- This cover closes the back of a robot's base, and comes off to change the battery.
- Datum: the floor under the middle of the drive axle; y is distance behind it, z height.
- Battery: 210 mm wide, drawn out rearward.
- Fixing: M4 threads in brackets whose faces lie at y 240, at x ±42, z 68 and 255.
- Side covers meet it at x ±110. Its top runs forward to a leaning column, where its edge rests on a foam seal.
- Dock contacts: 22 mm heads on 5 mm studs, x ±28, z 125, facing straight back.
- Infrared receiver: 9 mm lens at z 160. Rocker switch: 19 x 12.7 mm opening at z 195.
- Two 16 mm sonars at x ±76, y 255, z 112, fitted from inside.
- A pull handle, 48 x 12 mm, at z 56, moves 20 mm back.
- Leads join contacts, receiver, switch and sonars to the robot, with slack to set the cover aside.
- Wiped daily.
- 500 a year.

The battery sets the width: with seams at 110 mm to each side, a 210 mm pack slides out with 5 mm to spare on either hand.

The cover is injection moulded in ABS, 3 mm thick, and painted. All its openings face rearward, along the mould's pull, so none is drilled. Four wells sink the screw heads and seat on the brackets at 240 mm; four screws free the whole cover, which is then set aside on its leads.

Contacts, receiver and switch need a flat seat, and the skin is curved. A flat pad, 96 x 116 mm, is therefore sunk into it at 252 mm. The sonars sit in moulded collars and are glued, without screws. A notch 54 mm wide in the lower edge leaves 3 mm on each side of the pull handle.

The top sweeps up and forward as a hump to meet the column, in one piece with the back, so no seam lies across it where a drink could run in. The two side seams do run along it, 0.6 mm wide and unsealed. The hood over the circuit boards ends at x ±106, so drops from the seams fall 4 mm outside it; they land on the deck 35 mm to the side of the boards, which stand 8 mm above it.

The part in CadQuery (millimetres):

```python
"""Rear cover."""

import math
import cadquery as cq

SIDES = (1, -1)  # the robot's left, then its right
WALL = 3
SEAM = 0.6
DRAFT = 1.5
CLEAR = {4: 4.5, 5: 5.5}  # ISO 273 clearance holes
LEAN, COLUMN_Y = 5, -140
COLUMN_HALF, COLUMN_DEEP, COLUMN_FULL = 159, 118, (3, 3)  # half width, half depth, and fullness in front and behind
BAND_TAPER = 0.8
SKIRT_Z, DECK_Z, CEILING_Z, SHOULDER_Z, HUMP_Z = 50, 266, 302, 270, 436
BASE_FOOT, BASE_SHOULDER, BASE_FULL = (224, -236, 262), (221, -234, 254), (3.4, 3.3)  # half width, front, rear
HUMP_FRONT = -150
SLOT_Y, SLOT_SWEEP, SLOT_CORNER = -128, 31, 6  # the slot's back wall is a vee behind the lidar
REAR_HALF = 110
PLATE_Z = 86
UPPER_Z = 233
UPPER_T = 4
UPPER_TOP = UPPER_Z + UPPER_T
REAR_Y = 240
REAR_X = 42
REAR_REACH = 18
PULL_NOTCH = (54, 15)
PAD_Y, MAIN_SWITCH_Z, CONTACT_X, CONTACT_Z = 252, 195, 28, 125
RECEIVER_Z = 160
RECEIVER_LENS = 9
SENSOR_D = 16
REAR_SONARS = [(s * 76, 255, 112) for s in SIDES]


def sin(angle):
    return math.sin(math.radians(angle))


def cos(angle):
    return math.cos(math.radians(angle))


def tan(angle):
    return math.tan(math.radians(angle))


REAR_WELLS = [(s * REAR_X, z) for z in (PLATE_Z - REAR_REACH, UPPER_TOP + REAR_REACH) for s in SIDES]


def rod(x, y, z, length, d, d_end):
    """A cone along y, from its start."""
    return cq.Workplane(obj=cq.Solid.makeCone(d / 2, d_end / 2, length, cq.Vector(x, y, z), cq.Vector(0, 1, 0)))


def rounded(width, height, radius):
    return cq.Sketch().rect(width, height).vertices().fillet(radius)


def recess(width, height, radius, at, floor, mouth, t):
    """A drafted recess along y; with t, the same grown by a wall."""
    floor -= t
    grow = (mouth - floor) * tan(2)
    ends = [
        rounded(width + 2 * g, height + 2 * g, radius + g).moved(cq.Location(cq.Vector(at[0], at[1], -y)))
        for y, g in ((floor, t), (mouth, t + grow))
    ]
    return cq.Workplane("XZ").placeSketch(*ends).loft(ruled=True)


def holes(spots, d, y, depth=10):
    """Round pins along y, centred at depth y, to cut holes with."""
    return cq.Workplane("XZ", origin=(0, y, 0)).pushPoints(spots).circle(d / 2).extrude(depth / 2, both=True)


def bow(z, half, mid, tip, n, draft, count=16):
    """Half a level section, from side to side over its tip. n: 2 an ellipse, 3 full."""
    deep = tip - mid
    lean = tan(draft) * abs(deep)
    turns = [k * math.pi / 400 for k in range(401)]
    rise = [math.sin(a) ** (2 / n) if 0 < k < 400 else 0 for k, a in enumerate(turns)]
    fine = [
        cq.Vector((half - lean * r) * math.copysign(abs(math.cos(a)) ** (2 / n), math.cos(a)), mid + deep * r, z)
        for a, r in zip(turns, rise)
    ]
    run = [0]
    for a, b in zip(fine, fine[1:]):
        run.append(run[-1] + (b - a).Length)
    points = [fine[0]]
    for k in range(1, count):
        s = run[-1] * k / count
        i = max(j for j, r in enumerate(run) if r <= s)
        points.append(fine[i] + (fine[i + 1] - fine[i]) * ((s - run[i]) / (run[i + 1] - run[i])))
    points.append(fine[-1])
    ways = [cq.Vector(-lean, way * deep, 0).normalized() * (run[-1] / count) for way in SIDES]
    return cq.Edge.makeSpline(points, tangents=ways, parameters=list(range(count + 1)), scale=False)


def section(z, half, front, mid, rear, full, draft=0.0):
    return cq.Wire.assembleEdges([bow(z, half, mid, tip, n, draft) for tip, n in zip((front, rear), full)])


def column_section(z, t):
    return section(z, COLUMN_HALF - t, t - COLUMN_DEEP, 0, COLUMN_DEEP - t, COLUMN_FULL, DRAFT)


def well(x, z, floor, mouth, t):
    """A screw well along y, whose underside seats at floor."""
    start = floor + WALL - t
    d = 10 + 1.4 * t
    return rod(x, start, z, mouth - start, d, d + 2 * (mouth - floor) * tan(1))


def band(t):
    """The waist band tapers downward and leans with the column."""
    tube = cq.Solid.makeLoft([column_section(270, t + 250 * tan(BAND_TAPER)), column_section(520, t)], True)
    return cq.Workplane(obj=tube).rotate((0, 0, 0), (1, 0, 0), -LEAN).translate((0, COLUMN_Y, 0))


def slot(t):
    """The lidar slot: level, open to the front, with a vee for a back wall. Floor and ceiling open out to each side for draft."""
    tip, reach, middle = SLOT_Y + t / cos(SLOT_SWEEP), 400, (DECK_Z + CEILING_Z) / 2
    rows = [(x, tip + abs(x) * tan(SLOT_SWEEP), t + max(0, abs(x) - 150) * tan(1)) for x in range(-300, 301, 150)]
    sketches = [
        rounded(reach, CEILING_Z - DECK_Z + 2 * flare, SLOT_CORNER + t).moved(
            cq.Location(cq.Vector(rear - reach / 2, middle, x))
        )
        for x, rear, flare in rows
    ]
    return cq.Workplane("YZ").placeSketch(*sketches).loft(ruled=True)


def base_dome(t):
    """The tub and the hump behind the column, with the slot between them."""
    tub = [
        section(z, half - t, front + t, 0, rear - t, BASE_FULL)
        for z, (half, front, rear) in ((40, BASE_FOOT), (SHOULDER_Z, BASE_SHOULDER))
    ]
    half, _, rear = BASE_SHOULDER
    hump = []
    for a in range(0, 85, 7):
        s, c, mid = sin(a), cos(a), -12 * (1 - cos(a))
        hump.append(
            section(
                SHOULDER_Z + (HUMP_Z - SHOULDER_Z - t) * s,
                (half - t) * c**0.3 * (1 - 0.02 * s),
                mid + (HUMP_FRONT + t) * (1 - s) ** 0.65,
                mid,
                mid + (rear - t) * c**1.15 * (1 - 0.03 * s),
                BASE_FULL,
            )
        )
    gap = slot(t)
    lower = cq.Workplane(obj=cq.Solid.makeLoft(tub, True)).cut(gap)
    upper = cq.Workplane(obj=cq.Solid.makeLoft(hump)).cut(gap)
    return lower.union(upper)


SOCKET_L = 12


def sensor_port(x, y, z):
    return holes([(x, z)], SENSOR_D + 0.6, y, 2 * SOCKET_L)


def sensor_socket(x, y, z):
    """A drafted collar behind a port."""
    bore = rod(x, y - SOCKET_L - 1, z, 2 * SOCKET_L + 2, SENSOR_D + 0.5, SENSOR_D + 0.05)
    return rod(x, y - SOCKET_L, z, 2 * SOCKET_L, SENSOR_D + 4, SENSOR_D + 4.8).cut(bore)


def rear_cover_skin(t):
    skin = base_dome(t).cut(recess(96, 116, 12, (0, (MAIN_SWITCH_Z + CONTACT_Z) / 2), PAD_Y, 275, t))
    for x, z in REAR_WELLS:
        skin = skin.cut(well(x, z, REAR_Y, 275, t))
    return skin


half = REAR_HALF - SEAM / 2
outline = cq.Workplane("XY").box(2 * half, 305, 450, centered=(True, False, False)).translate((0, -5, SKIRT_Z))
front = cq.Workplane("XY").box(400, 90, 380, centered=(True, False, False)).translate((0, -50, 0))

body = (
    rear_cover_skin(0)
    .intersect(outline)
    .cut(front)
    .cut(band(-SEAM))
    .cut(holes(REAR_WELLS, CLEAR[4], REAR_Y))
    .cut(holes([(s * CONTACT_X, CONTACT_Z) for s in SIDES], CLEAR[5], PAD_Y))
    .cut(holes([(0, RECEIVER_Z)], RECEIVER_LENS + 0.4, PAD_Y))
    .cut(cq.Workplane("XY").box(19, 10, 12.7).translate((0, PAD_Y, MAIN_SWITCH_Z)))  # snap-in rocker switch
)
for spot in REAR_SONARS:
    body = body.cut(sensor_port(*spot))
body = body.cut(recess(PULL_NOTCH[0], 2 * PULL_NOTCH[1], 5, (0, SKIRT_Z), PAD_Y, 275, 0))

part = body.cut(rear_cover_skin(WALL))
middle_skin = base_dome(WALL / 2)
for spot in REAR_SONARS:
    part = part.union(sensor_socket(*spot).intersect(middle_skin))

result = part
```
